Two quarter-inch metal-gasket joints on a vacuum trap's service port are each drawn together by one of these nuts. Distances are along the axis from the tip of the sealing bead on the fitting that the nut pulls.

- Behind the tip: the fitting's 12.65 mm collar ends at 4.8 mm. Its neck is 8.9 mm thick on one fitting and 7 mm on the other, which also has an 11 mm retaining ring from 8.5 mm on.
- Ahead: a gasket 11.9 mm across and 0.7 mm thick, then a 316L male thread, 9/16-18, from 5.5 to 13.4 mm. A valve block begins at 16.4 mm.
- Tightened by spanner an eighth of a turn past finger-tight.
- Helium must be able to reach the gasket from outside with the joint closed.
- Undone at services; baked at 150 °C.
- The outlet flange's edge is 32.5 mm from the axis.
- 400 a year.

An eighth of a turn on an 18-thread screw moves 1.411 / 8 = 0.18 mm, a quarter of the gasket's thickness. The nut has to deliver that small movement without binding.

It is turned from 316L hexagon bar, 19.05 mm across flats, which leaves 2.4 mm of wall over the thread. Stainless threads gall on each other, so the nut's thread is to be silver plated.

The mouth reaches 12.7 mm ahead of the bead. That engages 7.2 mm of the male thread, about five turns, and stays 3.7 mm clear of the valve block. The thread is cut 10 mm deep so that it never runs out first. Behind it a 12.9 mm bore lets the collar in.

A 3.1 mm back wall with a 9.1 mm hole bears on the collar and passes either neck. It ends 7.9 mm behind the bead, 0.6 mm short of the retaining ring, so the nut turns freely.

One 2 mm hole through the side opens at the gasket, for leak testing.

The part in build123d (millimetres):

```python
"""Female nut. Its mouth is at z = 0."""

from math import radians, sqrt, tan
from build123d import *

EDGE = 0.5
FS_THREAD = 14.29
FS_COLLAR = 4.8
FS_NUT_AF, FS_NUT_L, FS_NUT_BORE, FS_NUT_ROUND, FS_MOUTH, FS_NUT_THREAD = 19.05, 20.6, 9.1, 3, 12.7, 10
FS_NUT_CORE, FS_NUT_ROUND_D, SNIFF_D, SNIFF_AT = 12.9, 18, 2, 12.5
DOWN = (Align.CENTER, Align.CENTER, Align.MAX)


def rims(builder, diameter):
    """The circular edges of one diameter, lowest first."""
    return builder.edges().filter_by(GeomType.CIRCLE).filter_by(lambda e: abs(2 * e.radius - diameter) < 0.01).sort_by(Axis.Z)


def hexagon(across, height):
    """A hexagon with its corners chamfered at 30 degrees."""
    corner = across / sqrt(3)
    drop = (corner - across / 2 + 0.2) * tan(radians(30))
    with BuildPart() as bar:
        with BuildSketch():
            RegularPolygon(corner, 6)
        extrude(amount=height)
        with BuildSketch(Plane.XZ):
            Polygon((0, 0), (across / 2 - 0.1, 0), (corner + 0.1, drop), (corner + 0.1, height - drop), (across / 2 - 0.1, height), (0, height), align=None)
        revolve(axis=Axis.Z, mode=Mode.INTERSECT)
    return bar.part


with BuildPart() as nut:
    Cylinder(FS_NUT_ROUND_D / 2, FS_NUT_L, align=DOWN)
    chamfer(rims(nut, FS_NUT_ROUND_D)[0], EDGE)
    with Locations((0, 0, FS_NUT_ROUND - FS_NUT_L)):
        add(hexagon(FS_NUT_AF, FS_NUT_L - FS_NUT_ROUND))
    CounterBoreHole(FS_NUT_BORE / 2, FS_NUT_CORE / 2, FS_MOUTH + FS_COLLAR)
    Hole(FS_THREAD / 2, FS_NUT_THREAD)
    with BuildSketch(Plane.XZ), Locations((0, -SNIFF_AT)):
        Circle(SNIFF_D / 2)  # leak test port
    extrude(amount=FS_NUT_AF, mode=Mode.SUBTRACT)

result = nut.part
```
